- Holds the outer rings of a bearing pair in the end block of a screw-driven slide.
- Datum: the exposed face of the outer ring, 15 mm outside and 12.4 mm inside. Distances run outward.
- The block's boss ends at 0.8 mm. It has a 15 mm bore and four M2.5 tapped holes on a 20 mm circle.
- A housing with a 25 mm bore surrounds the boss and what lies in front of it.
- A spinning sleeve of 8.6 mm passes through the middle; a spinning nut of 14 mm starts at 4 mm.
- Clamp force 2 to 3 kN, as the lip behind the rings is only 1.2 mm of aluminium. An overrun can push the rings out with about 2.5 kN.
- 1,000 a year.

The clamp force has to land on the rings and nowhere else. So a nose of 14.94 mm enters the bore and stands 1.1 mm proud of the flange. With the ring 0.8 mm deep, 0.3 mm stays open between flange and boss, and the screws can't bottom on the boss.

Four M2.5 screws at 0.3 N m pull about 0.3 / (0.2 x 0.0025) = 600 N each, 2.4 kN in all. An overrun of 2.5 kN just cancels that clamp, and the screws then carry some 630 N each.

The flange is 24.6 mm across, to pass the housing, and 2.5 mm thick. Its front lies at 3.6 mm, 0.4 mm short of the spinning nut. The 12.6 mm bore covers the outer ring only and clears the sleeve by 2 mm.

It is turned from free-cutting steel, with nose, seating face and bore in one chucking so that it presses evenly; the screw holes are drilled afterwards.

The model, in build123d:

```python
"""Bearing retainer. z points outward; z = 0 is the back of the flange, 1.1 mm out from the ring's face."""

import math
from build123d import *

CLEARANCE = {2.5: 2.9, 3: 3.4, 4: 4.5}
LEAD_IN = 0.3  # chamfer of the nose's tip and the flange's front rim
SLIP = 0.03  # comes off the nose's radius
BEARING_BLOCK_T = 9
BOSS_L = 3
BEARING_LIP, BEARING_LIP_D = 1.2, 12.6
BEARING_W = 5
FIXED_D = 15
RETAINER_D, RETAINER_T, RETAINER_PCD = 24.6, 2.5, 20
RETAINER_GAP = 0.3  # to the boss, so that the screws bear on the outer rings
RETAINER_NOSE = BEARING_BLOCK_T + BOSS_L + RETAINER_GAP - BEARING_LIP - 2 * BEARING_W
SIDES = (-1, 1)


def grid(pitch, middle=0):
    return [(middle + i * pitch[0] / 2, j * pitch[1] / 2) for i in SIDES for j in SIDES]


def circle_of_four(pcd, angle):
    return grid((pcd * math.cos(math.radians(angle)), pcd * math.sin(math.radians(angle))))


RETAINER_SCREWS = circle_of_four(RETAINER_PCD, 45)


def turned(profile, plane=Plane.XZ, axis=Axis.Z):
    """A solid of revolution from its half section."""
    with BuildPart() as solid:
        with BuildSketch(plane):
            Polygon(*profile, align=None)
        revolve(axis=axis)
    return solid.part


r, bore, nose = RETAINER_D / 2, BEARING_LIP_D / 2, FIXED_D / 2 - SLIP
with BuildPart() as retainer:
    add(turned([(bore, -RETAINER_NOSE), (nose - LEAD_IN, -RETAINER_NOSE), (nose, LEAD_IN - RETAINER_NOSE), (nose, 0), (r, 0),
                (r, RETAINER_T - LEAD_IN), (r - LEAD_IN, RETAINER_T), (bore, RETAINER_T)]))
    with Locations(*RETAINER_SCREWS):
        Hole(CLEARANCE[2.5] / 2)

result = retainer.part
```
